A propeller hub sits on a crankshaft's taper and must be drawn up with 60 kN. Design the nut.

All distances run forward from its seat in the hub. The seat is a ring from 24.5 to 34 mm diameter at the bottom of a 34 mm recess, 16 mm deep. The shaft is threaded M24 × 1.5 and ends at 28 mm. Ahead of the recess there is free space 85 mm across. Round it stand the propeller's six bolts with their nuts, which reach to 24 mm. A spanner can come from the front only.

The nut must not work loose under a two-stroke's torque pulses. For this the shaft has two cross holes for a 4 mm pin, 36 mm long, both at 23 mm and turned 45 degrees from each other. The nut is removed whenever the hub comes off, and stands in the weather. 1,500 a year.

The recess hides the seat, so the nut is a sleeve: 33.6 mm outside, to fit the 34 mm recess, and 30 mm long in all. Its end face has about 363 mm² on the seat, so 60 kN presses with 165 MPa, which C45 bears.

A spanner can't reach into the recess. At 17.5 mm, just clear of the hub, the nut widens to a 50 mm flange, 3 mm thick, with sixteen notches. A ring spanner that grips them all shares the tightening torque. The propeller's bolts leave 17.5 mm round the flange for its ring, and its handle must pass ahead of them.

Ahead of the flange is a 38 mm crown with four slots, 4.5 mm wide. They start at 20.5 mm, so the pin at 23 mm lies within them. Four slots and two holes give a locking position every 45 degrees.

The nut is turned and threaded from bar, and the notches and slots are milled. Zinc keeps it removable.

The part in build123d (millimetres):

```python
"""Hub nut."""

import math
from build123d import *

HUB_NUT = [(12, 0), (16.3, 0), (16.8, 0.5), (16.8, 17.5), (25, 17.5), (25, 20.5), (19, 20.5), (19, 30), (12, 30)]  # M24 x 1.5
NUT_TEETH = 16
NUT_TOOTH = 3
NUT_SLOTS = 4
NUT_SLOT = 4.5
Z = Vector(0, 0, 1)


def bends(corners, inset, closed):
    """For each corner (u, v, radius) of a line moved to its left by inset: its point, or three points of its arc."""
    points, out = [Vector(*corner[:2]) for corner in corners], []
    for k, (point, corner) in enumerate(zip(points, corners)):
        before, after = point - points[k - 1], points[(k + 1) % len(points)] - point
        before = (before if closed or k > 0 else after).normalized()
        after = (after if closed or k < len(points) - 1 else before).normalized()
        half = math.atan2(before.cross(after).Z, before.dot(after)) / 2
        left, way = Z.cross(before + after).normalized(), math.copysign(1, half)
        point = point + left * inset / math.cos(half)
        if len(corner) > 2 and corner[2]:
            radius = corner[2] - way * inset
            reach = radius * math.tan(abs(half))
            out.append([point - before * reach, point + left * way * radius * (1 / math.cos(half) - 1), point + after * reach])
        else:
            out.append([point])
    return out


def face_of(corners):
    edges = []
    for corner, following in zip(corners, corners[1:] + corners[:1]):
        if len(corner) == 3:
            edges.append(Edge.make_three_point_arc(*corner))
        edges.append(Edge.make_line(corner[-1], following[0]))
    face = Face(Wire(edges))
    return face if face.normal_at().Z > 0 else -face


def outline(corners, inset=0, closed=True):
    """A polygon with rounded corners; an inset shrinks it if they run anticlockwise."""
    return face_of(bends(corners, inset, closed))


def turned(profile, axis=Axis.Z):
    """A solid of revolution from corners (radius, place along the axis)."""
    return Solid.revolve((Plane.XZ if axis == Axis.Z else Plane.XY) * outline(profile), 360, axis)


(rim, _), (_, floor), (crown, top) = HUB_NUT[4], HUB_NUT[5], HUB_NUT[7]
with BuildPart() as nut:
    add(turned(HUB_NUT))
    with BuildSketch():
        with PolarLocations(rim + NUT_TOOTH, NUT_TEETH):
            SlotOverall(4 * NUT_TOOTH, NUT_SLOT)
    extrude(amount=floor, mode=Mode.SUBTRACT)
    with BuildSketch(Plane.XY.offset(floor)):
        with PolarLocations(crown, NUT_SLOTS):
            Rectangle(crown, NUT_SLOT)
    extrude(amount=top - floor, mode=Mode.SUBTRACT)

result = nut.part
```
